The outside half of a toy dog's right front leg is wanted, 100,000 a year. Positions count from the shoulder axis and from the plane where the inner half meets it. The hub ends 4.0 mm outside that plane and takes a screw with a 2.8 × 2.2 mm shoulder and a 3.8 mm head; on it sits a detent wheel, 13 mm across, with a plunger and spring 4.6 mm wide that reach 18.2 mm from the axis, 75 degrees below forward. A roller, 14 mm across and 5.6 mm wide with a 4.3 mm bore, turns centred on the meeting plane, 28.5 mm ahead and 41.5 mm down, and its pawl, with a 2 mm bore, pivots 4.7 mm behind and 8.7 mm above it. Two 2 × 6 mm tapping screws hold the inner half, one 11.5 mm ahead and 20 mm down, the other on the roller's axis; its sockets for their bosses, 4.1 mm wide and 0.8 mm deep, start at the meeting plane and 3 mm inside it. Its socket for the pawl's pin, 1.9 mm wide and 2.5 mm deep, starts 1.1 mm inside that plane. A child may pull the leg sideways with 90 N at the shoulder, on a dusty floor.

All the leg's small parts should drop into one half before the other closes it, so this shell carries their seats. It is an ABS moulding with a 1.4 mm wall.

- **Shoulder:** a floor 2 mm thick lies under the screw's head. The sideways pull gives 90 N/4.5 mm² = 20 MPa there, about half of yield.
- **Detent:** a ring with 0.21 mm of play at the meeting plane, and 0.12 mm at the wheel's outer end, lets the wheel turn when the leg is forced. A channel 4.9 mm wide guides the plunger and backs its spring.
- **Roller:** a 4.1 mm post is its axle. The post also takes a closing screw, so the paw needs no second boss; the other screw sits higher in the leg.
- **Pawl:** it swings on a 1.9 mm pin.
- **Sole:** it ends 46.4 mm down, so the roller stands out 2.1 mm and the shell stays off the floor.

CAD program (CadQuery, mm):

```python
"""Right fore outer."""

import math
import cadquery as cq

PIVOT_Z = 48.5  # the shoulder axis over the floor
THIN = 1.2
DRAFT = 0.6
LEG_PILOT = 1.6
LEG_BOSS = 4.2
LEG_WELL = 4
LEG_TUBE = 6.4
FORE_Y, LEG_FULL, LEG_WALL = 28.5, 2.2, 1.4
FORE = [(14.3, -17, 9.5, 5.5, 10.5), (0, -16, 12, 5.5, 11.5), (-9, -12.5, 13.5, 6, 11), (-16, -6.5, 16.5, 7.2, 9), (-21, 0.5, 21, 9, 7.5), (-26, 7, 28.8, 12, 7), (-31, 11.3, 37.2, 14.5, 7.5), (-37, 13, 42, 16, 8.2), (-46.4, 13.5, 42, 16, 8.2)]
FORE_ENDS = ((13.5, 2.3), (9, 3.1))  # how deep and how full the top and the sole are rounded
HUB_END = 32.5
ROLLER_R = 7
ROLLER_HALF = 2.8
RATCHET_HALF = 1
PAWL_LONG, PAWL_HIGH, PAWL_LEAN = 8.4, 5.2, -30  # the pawl's pivot lies on the tangent from the tooth that it holds
ROLLER_X = 28.5
ROLLER_Z, ROLLER_SIDE = ROLLER_R - PIVOT_Z, ROLLER_HALF + 0.2
LEG_SCREWS = [(11.5, -20, 0), (ROLLER_X, ROLLER_Z, ROLLER_SIDE)]
SPIGOT = 0.8
STAR_R = 6.5
PLUNGER = 4.6
DETENT_END = 18.2
DETENT_ANGLE = -75
SHOULDER = (2.8, 2.2)


def sin(degrees):
    return math.sin(math.radians(degrees))


def cos(degrees):
    return math.cos(math.radians(degrees))


def tan(degrees):
    return math.tan(math.radians(degrees))


def dome(share, full):
    """1 in the middle, 0 at the rim; full is 2 for an ellipse and more for a fuller curve."""
    return max(1 - abs(share) ** full, 0) ** (1 / full)


def spaced(fine, count, apart=math.dist):
    """That many rows of numbers, evenly spaced along a finely given run of them."""
    run = [0]
    for a, b in zip(fine, fine[1:]):
        run.append(run[-1] + apart(a, b))
    rows = []
    for k in range(count):
        s = run[-1] * k / (count - 1)
        i = min(sum(r <= s for r in run), len(fine) - 1)
        share = (s - run[i - 1]) / (run[i] - run[i - 1])
        rows.append(tuple(a + (b - a) * share for a, b in zip(fine[i - 1], fine[i])))
    return rows


def faired(rows, steps=40):
    """A fine run of rows on a smooth curve through the given ones."""
    top, length = rows[0][0], abs(rows[-1][0] - rows[0][0])
    curves = [
        cq.Edge.makeSpline([cq.Vector(r[0], r[i], 0) for r in rows], parameters=[abs(r[0] - top) for r in rows])
        for i in range(1, len(rows[0]))
    ]
    shares = [(1 - cos(180 * k / (steps * len(rows)))) / 2 for k in range(steps * len(rows) + 1)]
    return [(top + (rows[-1][0] - top) * t, *(c.positionAt(t * length, mode="parameter").y for c in curves)) for t in shares]


def lofted(rings, wall=0.0):
    """A solid through closed rings of points, each anticlockwise about the way to the next. With wall: that far inside."""
    rings = [[cq.Vector(*p) for p in ring] for ring in rings]
    count, last = len(rings[0]), len(rings) - 1

    def outward(j, k):
        along = rings[j][(k + 1) % count] - rings[j][k - 1]
        return along.cross(rings[min(j + 1, last)][k] - rings[max(j - 1, 0)][k]).normalized()

    lines = [[rings[j][k] - outward(j, k) * wall for k in range(count)] for j in range(last + 1)]
    for j in (0, last):
        axis = (rings[j][count // 4] - rings[j][-count // 4]).cross(rings[j][count // 2] - rings[j][0]).normalized()
        level = sum(p.dot(axis) for p in lines[j]) / count
        lines[j] = [p + axis * (level - p.dot(axis)) for p in lines[j]]
    wires = [
        cq.Wire.assembleEdges([cq.Edge.makeSpline(line, periodic=True, parameters=list(range(count + 1)))])
        for line in lines
    ]
    return cq.Workplane(obj=cq.Solid.makeLoft(wires))


def oval(x0, x1, below, above, full, count=32):
    """Points round a section from x0 to x1 that is widest at y = 0, anticlockwise from its lowest point."""

    def power(v):
        return math.copysign(abs(v) ** (2 / full), v)

    def half(y):
        fine = [((x0 + x1) / 2 + (x1 - x0) / 2 * power(cos(a)) * math.copysign(1, y), y * power(sin(a))) for a in range(181)]
        return spaced(fine, count // 2 + 1)[:-1]

    points = half(above) + half(-below)
    return points[-count // 4:] + points[:-count // 4]


def limb(rows, ends, full, rings):
    """Rings along z through rows (z, x0, x1, below, above). ends: (depth, fullness) of the rounding at the first and the last row."""
    fine = []
    for z, x0, x1, below, above in faired(rows):
        size = math.prod(dome(max(1 - abs(z - row[0]) / end[0], 0), end[1]) for row, end in zip((rows[0], rows[-1]), ends))
        middle, half = (x0 + x1) / 2, (x1 - x0) / 2 * size
        if size > 0.14:
            fine.append((z, middle - half, middle + half, below * size, above * size))

    def apart(a, b):
        return math.hypot(a[0] - b[0], sum(abs(u - v) for u, v in zip(a[1:], b[1:])) / 4)

    return [[(x, y, z) for x, y in oval(*sizes, full)] for z, *sizes in sorted(spaced(fine, rings, apart))]


def pin(at, d, length, draft=0.0):
    """A round pin or hole from at along +y, which narrows along the way by its draft."""
    plane = cq.Plane(origin=at, xDir=(cos(40), 0, -sin(40)), normal=(0, 1, 0))
    if draft:
        solid = cq.Solid.makeCone(d / 2, d / 2 - length * tan(draft), length)
    else:
        solid = cq.Solid.makeCylinder(d / 2, length)
    return cq.Workplane(obj=solid.moved(plane.location))


def turned(at, *corners):
    """A solid of revolution about the y axis through at, with corners (r, y)."""
    return cq.Workplane("XY", origin=at).polyline(corners).close().revolve(360, (0, 0, 0), (0, 1, 0))


def pilot(at, d, depth):
    """A cored hole along +y with a lead-in and draft."""
    floor = d / 2 - depth * tan(DRAFT)
    return turned(at, (0, 0), (d / 2 + 0.3, 0), (d / 2, 0.3), (floor, depth), (0, depth))


def stud(at, d, length, draft=0.0):
    """A pin along -y with a chamfered end."""
    tip = d / 2 - length * tan(draft)
    return turned(at, (0, 0), (d / 2, 0), (tip, 0.3 - length), (tip - 0.3, -length), (0, -length))


def rib(xs, half, ys, draft=DRAFT):
    """A block along the plunger that has these sizes at the first y, and widens by the draft toward the second."""
    height = abs(ys[1] - ys[0])
    if draft > 0:  # drawn from its wide end
        grow = height * tan(draft)
        xs, half, ys = (xs[0] - grow, xs[1] + grow), half + grow, (ys[1], ys[0])
    plane = cq.Plane(
        origin=(0, ys[0], 0),
        xDir=(cos(DETENT_ANGLE), 0, sin(DETENT_ANGLE)),
        normal=(0, 1 if ys[1] > ys[0] else -1, 0),
    )
    return (
        cq.Workplane(plane)
        .center((xs[0] + xs[1]) / 2, 0)
        .rect(xs[1] - xs[0], 2 * half)
        .extrude(height, taper=abs(draft))
    )


def leg(wall=0.0):
    """A left leg about its pivot: the seam is y = 0, and +y is outward."""
    return lofted(limb(FORE, FORE_ENDS, LEG_FULL, 30), wall)


def detent_housing():
    """A ring in which the star wheel can turn, and a channel with a floor rib for the plunger and its spring."""
    half = PLUNGER / 2 + 0.15
    return (
        pin((0, -1, 0), 2 * (STAR_R + THIN), 18, -DRAFT)
        .union(rib((0, DETENT_END + THIN), half + 1, (-1, 17)))
        .cut(pin((0, -2, 0), 2 * STAR_R + 0.25, 20, DRAFT))
        .cut(rib((0, DETENT_END + 0.05), half, (-2, 18), -DRAFT))
        .union(rib((STAR_R + 0.4, DETENT_END + 0.5), 0.5, (PLUNGER + 0.2, 16)))
    )


def roller_slot():
    r = ROLLER_R + 0.4
    return (
        cq.Workplane("XZ")
        .center(ROLLER_X, ROLLER_Z - r / 2)
        .slot2D(3 * r, 2 * r, 90)
        .extrude(ROLLER_SIDE, both=True)
    )


def outer_leg():
    """All the leg's parts are dropped into this shell."""
    floor = HUB_END + 0.1 - FORE_Y
    pawl = (
        ROLLER_X - PAWL_LONG * cos(PAWL_LEAN) - PAWL_HIGH * sin(PAWL_LEAN),
        RATCHET_HALF + 0.1,
        ROLLER_Z - PAWL_LONG * sin(PAWL_LEAN) + PAWL_HIGH * cos(PAWL_LEAN),
    )

    # the room inside
    room = (
        leg(LEG_WALL)
        .cut(pin(pawl, 3.9, 18, -2 * DRAFT))
        .cut(detent_housing())
        .cut(pin((0, floor, 0), LEG_TUBE, 14, -DRAFT))
        .cut(pin((ROLLER_X, ROLLER_SIDE, ROLLER_Z), LEG_BOSS + 1.4, 12, -DRAFT))
    )
    for x, z, _ in LEG_SCREWS:
        if z != ROLLER_Z:
            room = room.cut(pin((x, -1, z), LEG_BOSS, 14, -DRAFT))

    outward = cq.Workplane("XY").box(200, 100, 200, centered=(True, False, True))
    shell = leg().cut(room).intersect(outward).cut(roller_slot())

    # each post stands in the outer shell and ends in a socket of the inner one: the screws' bosses, and the roller's axle
    for x, z, meet in LEG_SCREWS:
        base = ROLLER_SIDE if z == ROLLER_Z else 0
        shell = shell.union(stud((x, base, z), LEG_BOSS - 0.1, base + meet + SPIGOT, DRAFT))
    shell = shell.union(stud(pawl, 1.9, 4.2, 1.5 * DRAFT))

    shell = shell.cut(pin((0, floor + SHOULDER[1] - 0.2, 0), LEG_WELL, 12, -DRAFT))
    shell = shell.cut(pin((0, floor, 0), SHOULDER[0] + 0.15, SHOULDER[1]))
    for x, z, meet in LEG_SCREWS:
        shell = shell.cut(pilot((x, -meet - SPIGOT, z), LEG_PILOT, meet + 6.4))
    return shell


piece = outer_leg()

result = piece.mirror("XZ")
```
